A removable drone leg, a 16 mm aluminium tube, needs a shoulder near its upper end for a hand nut to pull on and for landing loads to pass through. The nut has a 16.5 mm hole in its lip and 20.5 mm of clear bore above it, and it draws the shoulder up against the flat end of a socket, a ring from 17.2 to 20 mm across that starts 23.5 mm below the leg's end; a hard landing drives the leg upward with 540 N along its axis, and the tube can't spare any wall there, as it bends most at this place.

Since the tube can't be grooved or drilled here, the shoulder is a separate ring, bonded on with epoxy. It is turned from 6061 bar, with both ends faced square because both are working faces.

The bore is 16.2 mm, which leaves 0.1 mm all round for the glue. The outside is 20 mm. It passes the nut's 20.5 mm bore with 0.25 mm to spare and covers the socket's whole end face. That contact is about 82 mm², so a hard landing presses it with under 7 MPa.

Length sets the strength of the bond. At 8 mm the glued area is π × 16 × 8 = 402 mm², and 540 N shears it at 1.3 MPa, little for epoxy on clean aluminium.

The part in FreeCAD (millimetres):

```python
"""Leg ferrule. Bonded on the leg"""

import FreeCAD as App
import Part
from FreeCAD import Vector

BOND = 0.1
LEG_D = 16
FERRULE_L = 8
FERRULE_D = 20

diameter = FERRULE_D
wall = (FERRULE_D - LEG_D) / 2 - BOND
length = FERRULE_L

tube = Part.makeCylinder(diameter / 2, length)
tube = tube.cut(Part.makeCylinder(diameter / 2 - wall, length))

result = tube
Part.show(result)
```
